Needed: 300 forearms a year for a 6 kg robot arm. Each carries the wrist and the wrist's bend drive. Origin on the roll axis (x), at its nearest point to the elbow axis; the wrist lies toward -x; mm.

- Roll gear flange: Ø90 × 12, seated at x -114, twelve M3 on Ø84. A Ø100 lip seal runs round it; the elbow ends at x -110.
- Wires enter along the axis.
- Wrist axis: along y at x -412.5. The wrist is 67 wide, swings ±120°, and has a Ø56 nose reaching 90 from its axis.
- Wrist gear flange Ø80 seated at y 41, twelve M3 on Ø74; opposite, an axle flange Ø80 at y -41, six M3. The gear's Ø62 hub turns in a lip seal 62 × 68 × 4 in the +y cheek; the axle, Ø60 in the wrist's bearing, passes through the other with a Ø62.4 shoulder.
- Motor: 40 square, 100 long, across the arm at x -310, face at y 43; belt at +y.
- Tool socket M16 and air union M12 on the +y side.
- Small fittings: a cable sleeve at the root, with a Ø45 flange and two M3 on Ø36; a plug carrier and a tie bar on the -y side, two M3 each; an M4 earth screw on the +y side; two Ø3 holes for the gauge that sets the zeros of roll and wrist.
- Loads: 160 N m bending at the root, 29 N m at the wrist axis. Oil mist.

The wrist's swing sets the fork. At 120° the nose's corner comes back 90 × cos 60° + 28 × sin 60° = 69 mm behind the wrist axis, so I put the fork's floor at 72.5 mm. Machined bosses stand 70 mm apart and leave the 67 mm wrist 1.5 mm on each side.

The link is hollow with 5 mm walls, sand cast in A356 with one core for the room and one for the fork. It starts round at the root and swells to 132 × 123 mm on the way to the motor. Both sides are stepped down to y ±47 from x -266 to the tip. There a window on each side lets in the motor, the belt and the wires, and covers close them.

At the root a 100 mm spigot surrounds the gear's flange seat. It carries the hard sleeve that the seal runs on, so seal and gear share the same length. The socket and union get spot faces in a thickened wall.

CAD program (build123d, mm):

```python
"""Forearm."""

import functools
import math
from collections import namedtuple
from build123d import *

J2_X, J2_Z = -30, 420  # shoulder: ahead of J1, above the floor
UPPER = 470  # J2 to J3
OFFSET = 45  # J3 to the J4 axis
FORE = 412.5  # elbow to J5
DRAFT = math.tan(math.radians(1.2))  # every outer cast face leans so much from the parting
BASE_H = 228
FORK2, FORK3, FORK5 = 77.5, 66, 36.5  # half gaps of the three forks, as cast
BOSS_H, BOSS_D = 1.5, {2: 156, 3: 128, 5: 86}  # each cheek has a machined boss toward the link that turns in the fork
GAP = 1
NOSE = 110  # J3 to the J4 seam
TURRET_ROWS = [(BASE_H - 8, -110, 109, 109.5, 2), (250, -107, 108, 108, 2), (272, -103, 108, 106.5, 2), (288, -101, 108, 111, 2.05), (306, -98, 107, 121, 2.25),
               (320, -98, 103, 129, 2.6), (338, -101, 96, 136, 3.3), (366, -110, 84, 141, 4.5), (395, -117, 69, 143, 5.8), (J2_Z, J2_X - 88, J2_X + 88, 143, 6.5)]
FOREARM_ROWS = [(-NOSE + 4, -60, 60, 60, 2), (-135, -64, 63, 61.5, 2.4), (-175, -66, 65, 61.5, 3.4), (-225, -66, 66, 61.5, 4.2), (-275, -66, 66, 61.5, 4.8), (-335, -64, 64, 61.5, 5), (-380, -58, 58, 61.5, 5), (-FORE, -54, 54, 61.5, 5)]
WRIST_R = 52


def quarter(n):
    """Poles of one quarter of a section of fullness n, from (1, 0) to (0, 1)."""
    full = 0.5 ** (1 / n)
    k = (8 * min(full, 0.8) - 4) / 3
    square = max(full - 0.8, 0) / (31 / 32 - 0.8)
    side = [(1, 0), *((u + (1 - u) * square, v + (1 - v) * square) for u, v in ((1, 0.6 * k), (0.7 + 0.3 * k, 0.3 + 0.6 * k)))]
    return side + [(v, u) for u, v in reversed(side)]


def section(row, along):
    """The four edges of a section. They lean in from the parting at y = 0 by the draft."""
    at, low, high, half, n_low, n_high = row
    mid, depth, edges = (low + high) / 2, (high - low) / 2, []
    for way, side in ((1, 1), (-1, 1), (-1, -1), (1, -1)):
        poles = [(mid + way * u * (depth - DRAFT * half * v), side * half * v) for u, v in quarter(n_high if way > 0 else n_low)][::way * side]
        edges.append(Edge.make_bezier(*((c, y, at) if along == "z" else (at, y, c) for c, y in poles)))
    return edges


def even(rows, count):
    """Rows at even steps, on curves that pass through the given ones without overshooting."""
    steps = [math.hypot(b[0] - a[0], max(abs(v - u) for u, v in zip(a[1:4], b[1:4]))) for a, b in zip(rows, rows[1:])]
    rates = [[(v - u) / h for u, v in zip(a, b)] for a, b, h in zip(rows, rows[1:], steps)]
    slopes = [rates[0], *([2 * p * q / (p + q) if p * q > 0 else 0 for p, q in zip(a, b)] for a, b in zip(rates, rates[1:])), rates[-1]]
    out = []
    for i in range(count):
        s, k = i * sum(steps) / (count - 1), 0
        while k < len(steps) - 1 and s > steps[k]:
            s, k = s - steps[k], k + 1
        t, h = s / steps[k], steps[k]
        out.append([(1 + 2 * t) * (1 - t) ** 2 * a + t * (1 - t) ** 2 * h * p + t * t * (3 - 2 * t) * b + t * t * (t - 1) * h * q for a, b, p, q in zip(rows[k], rows[k + 1], slopes[k], slopes[k + 1])])
    return out


def body(rows, along, wall=0, round_end=False):
    """A smooth solid through the rows, or the room inside a wall. round_end closes the last row round its joint's axis."""
    count = len(rows) + (6 if rows is TURRET_ROWS else 4)
    rows = [(*r[:4], *(r[4] if isinstance(r[4], tuple) else (r[4], r[4]))) for r in rows]
    near = [(rows[max(k - 1, 0)], rows[k + 1]) for k in range(len(rows) - 1)]
    thick = [[wall * math.hypot(1, (b[i] - a[i]) / (b[0] - a[0])) for i in (1, 2, 3)] for a, b in near] + [[wall] * 3]
    rows = even([(r[0], r[1] + t[0], r[2] - t[1], r[3] - t[2], *r[4:]) for r, t in zip(rows, thick)], count)
    solid = Solid.make_loft([Wire(section(r, along)) for r in rows])
    if not round_end:
        return solid
    at, mid = rows[-1][0], (rows[-1][1] + rows[-1][2]) / 2
    edges = section(rows[-1], along)
    axis = Axis((mid, 0, at), (0, -1, 0)) if along == "z" else Axis((at, 0, mid), (0, math.copysign(1, at - rows[0][0]), 0))
    flank = [f for f in solid.faces() if f.geom_type != GeomType.PLANE or (f.center() - axis.position).length > 1]
    return Solid(Shell([*flank, *(Face.revolve(e, 180, axis) for e in (edges[0], edges[3]))])).fix()


X, Y, Z = Vector(1, 0, 0), Vector(0, 1, 0), Vector(0, 0, 1)
PITCH = {3: 0.5, 4: 0.7, 5: 0.8, 6: 1.0, 10: 1.5, 12: 1.0, 16: 1.5}  # M12 and M16 are the fine threads of fittings
STOCK = 2  # cast faces stand so far over machined ones
LEAD = 0.5  # lead-in chamfer
POINT = math.tan(math.radians(20))  # 140 degree drill
Holes = namedtuple("Holes", "spots way d depth kind", defaults=["clear"])  # kind: clear, tap, ream, pin (reamed to its floor), sink; way points out of the mouth
Spotted = namedtuple("Spotted", "face hole")  # a hole in a spot face
Notch = namedtuple("Notch", "at to way d")  # a slot with its floor from at to to
Seat = namedtuple("Seat", "at way d depth fit", defaults=[False])  # a bore; one that fits has a lead-in


def frame(at, way, turn=0):
    """A place whose Z points along way."""
    return Plane(at, Z if abs(way.X) > 0.99 else Y.cross(way) if abs(way.X) > 0.01 else X, way).location * Rot(0, 0, turn)


def spots(place, points, z=0):
    return [(place * Pos(x, y, z)).position for x, y in points]


def polar(r, angle):
    return r * math.cos(math.radians(angle)), r * math.sin(math.radians(angle))


def circle(pcd, angles):
    return [polar(pcd / 2, a) for a in angles]


def every(count, start=0):
    return [start + 360 * k / count for k in range(count)]


def on_side(points, y):
    return [Vector(x, y, z) for x, z in points]


def half_section(points):
    """The section of a round piece, as (radius, z)."""
    return Face(Wire.make_polygon([(r, 0, z) for r, z in points]))


def round_tool(points):
    return Solid.revolve(half_section(points), 360, Axis.Z)


def block(x0, x1, y0, y1, z0, z1):
    return Solid.make_box(x1 - x0, abs(y1 - y0), z1 - z0, Plane((x0, min(y0, y1), z0)))


def rod(at, way, d, length):
    return Solid.make_cylinder(d / 2, length, Plane(frame(at, way, 7)))


def outline(points, radius=0):
    """A face in the XZ plane."""
    face = half_section(points)
    return face.fillet_2d(radius, face.vertices()) if radius else face


def egg(a, ra, b, rb):
    """Two circles in the XZ plane and their tangents."""
    heading = math.degrees(math.atan2(b[1] - a[1], b[0] - a[0]))
    spread = math.degrees(math.acos((ra - rb) / math.dist(a, b)))
    p = [(c[0] + u, 0, c[1] + v) for c, r, turns in ((a, ra, (spread, 180, -spread)), (b, rb, (-spread, 0, spread))) for u, v in (polar(r, heading + t) for t in turns)]
    return Face(Wire([Edge.make_three_point_arc(*p[:3]), Edge.make_line(p[2], p[3]), Edge.make_three_point_arc(*p[3:]), Edge.make_line(p[5], p[0])]))


def prism(face, y0, y1):
    return Solid.extrude(face.moved(Pos(0, y0, 0)), Y * (y1 - y0))


def drilled_depth(h):
    return h.depth + {"tap": 2.5 * PITCH.get(h.d, 0), "ream": 1.5}.get(h.kind, 0)


def cutters(f):
    r = f.d / 2
    if isinstance(f, Notch):
        return [Plane(f.at, f.to - f.at, f.way) * prism(egg((0, 0), r, ((f.to - f.at).length, 0), r), 0, 40).rotate(Axis.X, 90)]
    if isinstance(f, Seat):
        mouth = [(r + LEAD + 0.2, 0.2), (r, -LEAD)] if f.fit else [(r, 0.2)]
        return [round_tool([(0, 0.2), *mouth, (r, -f.depth), (0, -f.depth)]).moved(frame(f.at, f.way, 7))]
    core, deep = r - {"tap": PITCH.get(f.d, 0) / 2, "ream": 0.1}.get(f.kind, 0), drilled_depth(f)
    pilot = [(core, -f.depth), (core, -deep)] if core < r else []
    tool = round_tool([(0, 0.2), (r, 0.2), (r, -f.depth), *pilot, (0, -deep - (0 if f.kind == "sink" else core * POINT))])
    return [tool.moved(frame(p, f.way, 7)) for p in f.spots]


def cut(*tools):
    for tool in tools:
        add(tool, mode=Mode.SUBTRACT)


def machine(features):
    """Cuts seats and holes into the part that is being built."""
    features = list(features.values() if isinstance(features, dict) else features)
    for kind in (Seat, Holes, Notch):
        if tools := [t for f in features if isinstance(f, kind) for t in cutters(f)]:
            add(tools, mode=Mode.SUBTRACT)


def spotted(place, face_d, d, depth, above=STOCK):
    """A tapped hole in a spot face, whose floor is the place."""
    at, way = place.position, place.z_axis.direction
    return Spotted(Holes([at + way * above], way, face_d, above, "sink"), Holes([at], way, d, depth, "tap"))


def named(name, s):
    return {f"{name} face": s.face, f"{name} thread": s.hole}


Reducer = namedtuple("Reducer", "size ratio hub hub_pcd hub_bolts flange flange_pcd start bolt seat length shaft bore stub ring grams")
REDUCER = {
    1: Reducer(32, 80, 115, 100, every(16), 142, 132, 15, 5, 35, 55, 45, 36, 12, 86, 4500),
    2: Reducer(32, 100, 115, 100, every(16), 142, 132, 15, 5, 35, 55, 45, 19, 0, 76, 4500),
    3: Reducer(25, 80, 90, 77, every(16, 5), 110, 102, 23, 4, 24, 34, 20, 0, 8, 67, 1350),
    4: Reducer(20, 50, 75, 62, every(16, 11.25), 90, 84, 15, 3, 20, 32, 30, 21, -12, 48, 1200),
    5: Reducer(17, 80, 62, 52, every(8, 22.5), 80, 74, 15, 3, 13, 18.5, 17, 0, 4.5, 44, 420),
}
TIE_PITCH = 12  # the two M3 of every tie bracket
TIE_HOLES = [(0, TIE_PITCH / 2), (0, -TIE_PITCH / 2)]
BEARING = {2: ("61824", 120, 150, 16, 540), 3: ("61818", 90, 115, 13, 280), 5: ("61812", 60, 78, 10, 105)}
LIP = {1: (180, 190, 6), 2: (115, 123, 5), 3: (90, 95, 4), 4: (100, 110, 5), 5: (62, 68, 4)}  # shaft, bore, width
BELT = {1: (36, 36, 300, 12), 3: (20, 20, 385, 9), 4: (15, 30, 225, 9), 5: (24, 24, 325, 6)}  # the strands of J5 pass midway between two flange screws
BELT_PITCH = 5
PITCH_LINE = 0.57


def tip_r(teeth):
    return teeth * BELT_PITCH / math.tau - PITCH_LINE


def centres(j):
    """Centre distance of a belt."""
    a, b, length, _ = BELT[j]
    straight = (length - (a + b) * BELT_PITCH / 2) / 2
    return round(straight - (tip_r(b) - tip_r(a)) ** 2 / (2 * straight), 1)


def flange_bolts(g, count=12):
    return circle(g.flange_pcd, every(count, g.start))


UNION_D = 12
PORT_D = 16
J1_HUB = 236  # the turret's flange lies on it
SEAT = {2: 95, 3: 75, 5: 41}  # reducer and axle flanges lie so far from the middle of their fork
SPLIT3 = {1: 78, -1: 95}
SPLIT5 = 47
FORK = {2: FORK2 - BOSS_H, 3: FORK3 - BOSS_H, 5: FORK5 - BOSS_H}  # half gaps between the machined bosses
CENTRE = {2: Vector(J2_X, 0, J2_Z), 3: Vector(0, 0, UPPER), 5: Vector(-FORE, 0, 0)}  # in the forked link
HUB_Y = {j: SEAT[j] - REDUCER[j].seat for j in SEAT}
J4_HUB = -82
HUB = {1: frame((0, 0, J1_HUB), -Z), 4: frame((J4_HUB, 0, OFFSET), -X), **{j: frame(Y * HUB_Y[j], Y) for j in SEAT}}  # in the link that holds the hub
FLANGE = {1: HUB[1], 4: frame((J4_HUB, 0, 0), -X), **{j: frame(CENTRE[j] + Y * HUB_Y[j], Y) for j in SEAT}}  # in the link that holds the flange
AXLE = {j: frame(CENTRE[j] - Y * SEAT[j], -Y) for j in SEAT}
PLATE_T = {1: 8, 3: 4, 4: 4, 5: 4}
J1_MOTOR_Z, J4_MOTOR_X, J5_MOTOR_Y = 131, -45.5, 43
J3_SLANT = 7
J3_MOTOR = tuple(c + d for c, d in zip((0, UPPER), polar(centres(3), J3_SLANT - 90)))
PLATE = {1: frame((centres(1), 0, J1_MOTOR_Z), Z, 180), 3: frame((J3_MOTOR[0], SPLIT3[1], J3_MOTOR[1]), Y, -90 - J3_SLANT),
         4: frame((J4_MOTOR_X, 0, OFFSET - centres(4)), -X), 5: frame((centres(5) - FORE, J5_MOTOR_Y, 0), Y, 180)}
SLOTS = {1: [(x, s * 53) for x in (12, 30) for s in (1, -1)], 3: [(x, s * y) for x, y in ((32, 37), (64, 32)) for s in (1, -1)], 4: [(x, s * 27) for x in (-2, 13) for s in (1, -1)]}
SLOTS[5] = SLOTS[4]
SLOT_BOLT = {1: 5, 3: 4, 4: 4, 5: 4}
ZERO_D, ZERO_DEPTH = 3, 6
ZERO = {"base": [((*polar(109.3, 55), 214), (*polar(1, 55), 0))], "turret": [((*polar(108.2, 55), 238), (*polar(1, 55), 0)), ((J2_X + 85.2, 86, J2_Z + 6), X)],
        "upper arm": [((87.6, 64, 6), X), ((74.7, 72, UPPER - 6), X)], "elbow": [((6, 52, 73.3), Z), ((-97, 60.8, OFFSET + 5), Y)],
        "forearm": [((-122, 61.4, 5), Y), ((4 - FORE, 42, -52), -Z)], "wrist": [((4, 28, 0.6 - WRIST_R), -Z), ((-42, 0, -38.2), -Z)]}


def zero_holes(link):
    return {f"zero hole {k + 1}": Holes([Vector(at)], Vector(way).normalized(), ZERO_D, ZERO_DEPTH, "pin") for k, (at, way) in enumerate(ZERO[link])}


def cheek_bosses(j, stock=0):
    return [rod(CENTRE[j] + Y * s * (FORK[j] - stock), Y * s, BOSS_D[j], 10) for s in (1, -1)]


def cheek_features(j, side, split):
    """Counterbore, bore and bolt ring of one cheek of a fork."""
    g, way, wall = REDUCER[j], Y * side, SEAT[j] - FORK[j]
    floor = CENTRE[j] + way * SEAT[j]
    bolts = spots(FLANGE[j], flange_bolts(g), g.seat) if side > 0 else spots(AXLE[j], flange_bolts(g, 6))
    bores = {"seal seat": Seat(floor, way, LIP[j][1], wall - 1.5, True), "hub clearance": Seat(floor, way, g.hub + 2, wall + 0.5)} if side > 0 else {"axle clearance": Seat(floor, way, BEARING[j][1] + 3, wall + 0.5)}
    return {"flange seat": Seat(CENTRE[j] + way * split, way, g.flange, split - SEAT[j], True), **bores, "flange bolts": Holes(bolts, way, g.bolt, min(wall + 1.5, 12), "tap")}


def tie_holes(place):
    return Holes(spots(place, TIE_HOLES), place.z_axis.direction, 3, 7, "tap")


def plate_holes(j):
    way = PLATE[j].z_axis.direction
    return Holes(spots(PLATE[j], SLOTS[j], PLATE_T[j] * (j in (1, 4))), -way if j in (1, 4) else way, SLOT_BOLT[j], {1: SHELF_T + 2, 3: 8}.get(j, 10), "tap")


SHELF_T = 12
FOREARM_WALL = 5
FORK5_END, COVER5_END = -340, -266
ROOT = J4_HUB - REDUCER[4].length  # the J4 flange lies here
SPIGOT_X = J4_HUB - REDUCER[4].seat
FOREARM_BOLTS = [(-FORE - 44.5, 0), *((x, s * z) for x, z in ((-422, 43.5), (-338, 52), (-273, 53)) for s in (1, -1))]
WINDOW5 = [(-335, -40), (-279, -40), (-279, 40), (-335, 40)]
SLEEVE4 = frame((ROOT - 7, 0, 0), X)
SLEEVE4_BOLTS = circle(36, (0, 180))
FOREARM_TIE, WINDOW_TIE = frame((50 - FORE, -SPLIT5, 29), -Y, 160), frame((-294, -SPLIT5, 45), -Y, -90)
FOREARM_SIDE = {s: {**cheek_features(5, s, SPLIT5), "cover screws": Holes(on_side(FOREARM_BOLTS, s * SPLIT5), Y * s, 3, 6.5, "tap")} for s in (1, -1)}
FOREARM_EARTH = frame((-289, SPLIT5, 46), Y)
FOREARM_SIDE[1] |= {"motor plate": plate_holes(5), "earth thread": Holes([FOREARM_EARTH.position], Y, 4, 11.5, "tap")}
FINGER_TIE = 18  # along the tie bar; the tie passes under it in a spot face
FOREARM_SIDE[-1] |= {"tie finger": tie_holes(FOREARM_TIE), "tie relief": Holes(spots(FOREARM_TIE, [(FINGER_TIE, 0)]), -Y, 14, 3, "sink"), "plug carrier": tie_holes(WINDOW_TIE)}
TOOL_PORT, AIR_PORT = frame((-215, 60.5, 0), Y), frame((-243, 60.5, 0), Y)  # for the gripper, on the belt side
FOREARM_SIDE[1] |= {**named("tool socket", spotted(TOOL_PORT, 24, PORT_D, 11)), **named("air", spotted(AIR_PORT, 18, UNION_D, 11))}
FOREARM_ROOT = {"flange seat": Seat(X * SPIGOT_X, X, REDUCER[4].flange, SPIGOT_X - ROOT, True), "sleeve seat": Seat(X * ROOT, X, 45, 7, True), "cable hole": Seat(X * ROOT, X, 24, 17),
                "flange bolts": Holes(spots(FLANGE[4], flange_bolts(REDUCER[4]), REDUCER[4].length), X, 3, 9, "tap"), "sleeve screws": Holes(spots(SLEEVE4, SLEEVE4_BOLTS), X, 3, 6, "tap")}
LEDGE5 = (-336, -296, 22.5, 36)  # x from, to; z from, to


@functools.cache
def forearm_skin():
    return body(FOREARM_ROWS, "x", round_end=True)


def forearm_gap(stock=0):
    gap = block(-520, FORK5_END, -FORK5, FORK5, -95, 95)
    return gap.fillet(4, gap.edges().filter_by(Axis.Z).group_by(Axis.X)[-1]) - cheek_bosses(5, stock)


@functools.cache
def forearm_room():
    """J5 motor room, with a window under each cover"""
    with BuildPart() as part:
        add(body(FOREARM_ROWS, "x", FOREARM_WALL) & block(FORK5_END + 5.5, ROOT - 16, -99, 99, -99, 99))
        for s in (1, -1):
            cut(block(-400, COVER5_END + 6, s * (SPLIT5 - 10), s * 99, -99, 99))
        cut(prism(egg((TOOL_PORT.position.X, 0), 14, (AIR_PORT.position.X, 0), 12), TOOL_PORT.position.Y - 7, 70))
        add(prism(outline(WINDOW5, 8), -SPLIT5 - 5, SPLIT5 + 5))
        for s in (1, -1):
            cut(block(*LEDGE5[:2], J5_MOTOR_Y - 11, J5_MOTOR_Y - 1, *sorted((s * LEDGE5[2], s * 70))), block(*LEDGE5[:2], J5_MOTOR_Y - 2, J5_MOTOR_Y + STOCK, *sorted((s * LEDGE5[2], s * LEDGE5[3]))) & block(-329.5, 0, 0, 99, -99, 99))
    return part.part


def cover5_step(side):
    return block(-600, COVER5_END, side * SPLIT5, side * 99, -99, 99)


r = LIP[4][0] / 2
with BuildPart() as part:
    add(forearm_skin())
    add(block(-600, -NOSE - GAP, -99, 99, -99, 99), mode=Mode.INTERSECT)
    add(round_tool([(0, -12), (r, -12), (r, -1), (r - 1, 0), (0, 0)]).moved(frame(X * SPIGOT_X, X)))
    cut(forearm_gap(), [cover5_step(s) for s in (1, -1)], forearm_room(), block(-330, LEDGE5[1] + 0.5, J5_MOTOR_Y, J5_MOTOR_Y + 3, -LEDGE5[3] - 0.5, LEDGE5[3] + 0.5))
    for features in (FOREARM_SIDE[1], FOREARM_SIDE[-1], FOREARM_ROOT, zero_holes("forearm")):
        machine(features)

result = part.part
```
